This part closes a floor-cleaning robot from above; 60,000 a year. Datum: robot's middle, y rearward, heights from the floor, in mm.

- Chassis: twelve 2.9 screws from below, seats at height 60, at (±157, 17.6), (±89, 11.5), (±92.5, 132), (±88.5, 83.7), (±118, -50), (±52, -122). Rear rim: radius 170 about (0, 7), height 24.
- Bumper: ahead of y -12, stay within radius 154 about (0, -7). Its slots, at height 75, need 6.4 stops at (±106, -113). It reaches in under this part to radius 143, up to height 76.7, and slides 4 rearward when pushed.
- Rear drawer: up to 179.2 wide, top at 72, side flanges to x ±80. Its latch bears rearward at y 174, up to 74.6.
- Side panels: 48 wide, top at 50, radius 160 about (0, 7), 38° behind the cross axis.
- Contact block: top 69.9, at (82, 121).
- On top, at 79: a 280 disc with pegs of 7 at (0, 0) and 4 at (40, 80); a 16 button at (0, -100).

Lifted by this part, the robot pulls with 28 N.

The brief asks for a lid in front and a lid with a side wall behind. I mould it in ABS, opening straight up and down, with 2 mm walls and 0.6° of draft on the 55 mm deep skirt.

Ahead of the middle no skirt stiffens the plate, so most of it is 3.2 mm thick there. Over the drawer, ribs 3.5 mm deep stiffen it and still clear the drawer's top by 1.5 mm. Two long guides end 0.3 mm above the drawer's flanges and keep it from tilting.

Twelve bosses of 5.8 mm reach down 17 mm to the screw seats. At 28 N each carries little more than 2 N on average. Small features hang from the same ceiling: hollow pegs that stop the bumper, a ledge behind the latch, ribs that hold the side panels down and one over the contact block. The skirt is open at the rear for the drawer and at each side for the panels.

CAD program (build123d, mm):

```python
"""Top shell."""

from math import cos, radians, sin, tan
from build123d import *

WALL = 2
GAP = 0.3
DRAFT, DEEP = 1, 0.6  # degrees: usual, and on tall walls
LARGE, SMALL = 2.9, 2.2  # thread-forming screws
PILOT = {LARGE: 2.3, SMALL: 1.75}
BOSS = {LARGE: 5.8, SMALL: 4.4}
SIDES = {1: "left", -1: "right"}
RADIUS = 170
SPLIT = 7
LEDGE_Z = 18
RIM_Z = 24
TOP_Z = 79
SHELF_Z = LEDGE_Z + WALL
CEILING_Z = TOP_Z - WALL
WELLS = [(157, 17.6, 9.5), (89, 11.5, 9.5), (92.5, 132, 9.5), (118, -50, 9), (52, -122, 8.5)]  # x, y, diameter
BIG_WELL = (88.5, 83.7)
WELL_TOP = 60
BROW_R = 153.5
BUTTON_Y = -100
BUTTON_D = 16
PLATE_PEGS = [(0, 0, 7), (40, 80, 4)]  # x, y, diameter of the faceplate's pilot and clocking peg
NOSE_WALL = 3.2
THICK_Y = -18
PANEL_ANGLE = 38
PANEL_R = 160
PANEL_H = 30
BUMPER_TOP = 74.7
STOP_PEG = (106, -113)
STOP_PEG_D = 6.4
FLARE = [(77, 132), (89, 149)]
LID_Z = 70
CONTACT_Y = 121
CONTACT_Z = 61
CONTACT_H = 8.9
CONTACT_X = (78.1, 79.8, 84.1)
LATCH_Y = 174
LATCH_X = 9


def rect(x0, x1, y0, y1, r=0):
    with BuildSketch() as sketch:
        with Locations(((x0 + x1) / 2, (y0 + y1) / 2)):
            RectangleRounded(abs(x1 - x0), abs(y1 - y0), r) if r else Rectangle(abs(x1 - x0), abs(y1 - y0))
    return sketch.face()


def slab(length, width, x=0, y=0, r=0):
    return rect(x - length / 2, x + length / 2, y - width / 2, y + width / 2, r)


def disc(d, x=0, y=0):
    return Pos(x, y) * Face(Wire.make_circle(d / 2))


def discs(d, places):
    return [disc(d, x, y) for x, y in places]


def outline(points):
    """A closed outline; a point with a third item lies on an arc between its neighbours."""
    edges, count = [], len(points)
    for k, a in enumerate(points):
        b, c = points[(k + 1) % count], points[(k + 2) % count]
        if len(a) == 2:
            edges.append(Edge.make_line(a, b) if len(b) == 2 else Edge.make_three_point_arc(a, b[:2], c))
    face = Face(Wire(edges))
    return face if face.normal_at().Z > 0 else -face


def both(points):
    """The points and their mirror images across x = 0, in order round an outline."""
    return [*points, *[(-p[0], *p[1:]) for p in reversed(points)]]


def polar(r, angle, x=0, y=0):
    return (x + r * cos(radians(angle)), y + r * sin(radians(angle)))


def stadium(r):
    return outline([(r, -SPLIT), (r, SPLIT), (0, SPLIT + r, "arc"), (-r, SPLIT), (-r, -SPLIT), (0, -SPLIT - r, "arc")])


def plan(rear_r, front_r, step_y):
    return ((stadium(rear_r) & slab(400, 400, 0, step_y + 200)) + stadium(front_r)).face()


def lean(height, draft=DEEP):
    return height * tan(radians(draft))


def taper(face, z0, z1, draft=DRAFT):
    """An extrusion that has the sketch's size at z0 and narrows toward z1 by the draft."""
    solid = Solid.extrude(Pos(0, 0, z0) * face, (0, 0, z1 - z0))
    walls = [f for f in solid.faces() if abs(f.center().Z - (z0 + z1) / 2) < 1e-4]
    return solid.draft(walls, Plane((0, 0, z0), z_dir=(0, 0, z1 - z0)), draft) if draft else solid


def pad(faces, z0, z1, draft=DRAFT, mode=Mode.ADD):
    add([taper(f, z0, z1, draft) for f in (faces if isinstance(faces, list) else [faces])], mode=mode)


def pocket(faces, z0, z1, draft=DRAFT):
    pad(faces, z0, z1, draft, Mode.SUBTRACT)


def turned(profile, x=0, y=0):
    """A profile of (r, z) revolved about the upright through x, y."""
    return Pos(x, y) * Solid.revolve(Plane.XZ * outline(profile), 360, Axis.Z)


def bosses(places, screw, root, tip, floor=None):
    """Screw bosses from root to tip, with a cored pilot hole and its lead-in."""
    pad(discs(BOSS[screw], places), tip, root, -DEEP)
    pilots(places, screw, tip, root if floor is None else floor)


def pilots(places, screw, mouth, floor):
    way, r = (1 if floor > mouth else -1), PILOT[screw] / 2
    depth = min(abs(floor - mouth), 10 * PILOT[screw])
    profile = [(0, mouth), (r + 0.3, mouth), (r, mouth + way * 0.4), (r - lean(depth), mouth + way * depth), (0, mouth + way * depth)]
    add([turned(profile, x, y) for x, y in places], mode=Mode.SUBTRACT)


def round_edges(part, z, r):
    fillet(part.edges().filter_by(lambda e: abs(e.bounding_box().min.Z - z) + abs(e.bounding_box().max.Z - z) < 1e-3), r)


def panel_plan(s):
    """A side panel's place seen from above: x along the panel, y outward."""
    angle = 90 - s * (90 - PANEL_ANGLE)
    return Location((*polar(PANEL_R, angle, 0, SPLIT), 0), angle - 90)


places = both([w[:2] for w in WELLS] + [BIG_WELL])
with BuildPart() as part:
    pad(plan(RADIUS, BROW_R + 0.6, -12), RIM_Z, TOP_Z, DEEP)
    round_edges(part, TOP_Z, 1.4)
    room = stadium(RADIUS - WALL) & slab(400, 400, 0, SPLIT + WALL + 200)
    room += slab(400, 400, 0, SPLIT - 200.4) + slab(298, 40)
    room -= [rect(s * 149, s * 150.6, -20, 12) for s in SIDES]
    pocket(room.face(), RIM_Z, CEILING_Z, DEEP)
    pocket(rect(-FLARE[1][0] - 1.5, FLARE[1][0] + 1.5, 140, 190), RIM_Z, LID_Z + WALL + 0.5, DEEP)
    pad(rect(-LATCH_X, LATCH_X, LATCH_Y + 0.05, LATCH_Y + 1.5), CEILING_Z, LID_Z + WALL + 0.5)  # seat of the latch's barb
    pad(((stadium(138) & rect(-200, 200, -200, THICK_Y)) - disc(BUTTON_D + 4, 0, BUTTON_Y)).face(), CEILING_Z, TOP_Z - NOSE_WALL)
    pocket([panel_plan(s) * rect(-21, 21, 0, 15) for s in SIDES], RIM_Z, SHELF_Z + PANEL_H - 3)
    pad([panel_plan(s) * rect(u * 12 - 0.9, u * 12 + 0.9, -1, 8) for s in SIDES for u in SIDES], CEILING_Z, SHELF_Z + PANEL_H + 0.2, DEEP)
    # Guides over the drawer's flanges, and stiffening ribs
    pad([rect(s * 77.8, s * 79.4, -2, 136) for s in SIDES], CEILING_Z, LID_Z + WALL + GAP)
    pad([slab(157, 1.4, 0, y) for y in (20, 60, 100, 134)] + [rect(-0.7, 0.7, 20, 134)], CEILING_Z, CEILING_Z - 3.5)
    pad([(disc(STOP_PEG_D, x, y) - disc(STOP_PEG_D - 3, x, y)).face() for x, y in both([STOP_PEG])], BUMPER_TOP - 1.5, CEILING_Z, -DEEP)
    pad(slab(1.4, 6, CONTACT_X[2] - 1.8, CONTACT_Y), CEILING_Z, CONTACT_Z + CONTACT_H + 0.1)  # keeps the bay contacts down
    pocket([disc(d + 0.2, x, y) for x, y, d in PLATE_PEGS], CEILING_Z, TOP_Z, -DRAFT)
    bosses(places, LARGE, CEILING_Z, WELL_TOP)
    pocket(disc(BUTTON_D + 0.4, 0, BUTTON_Y), CEILING_Z, TOP_Z)

result = part.part
```
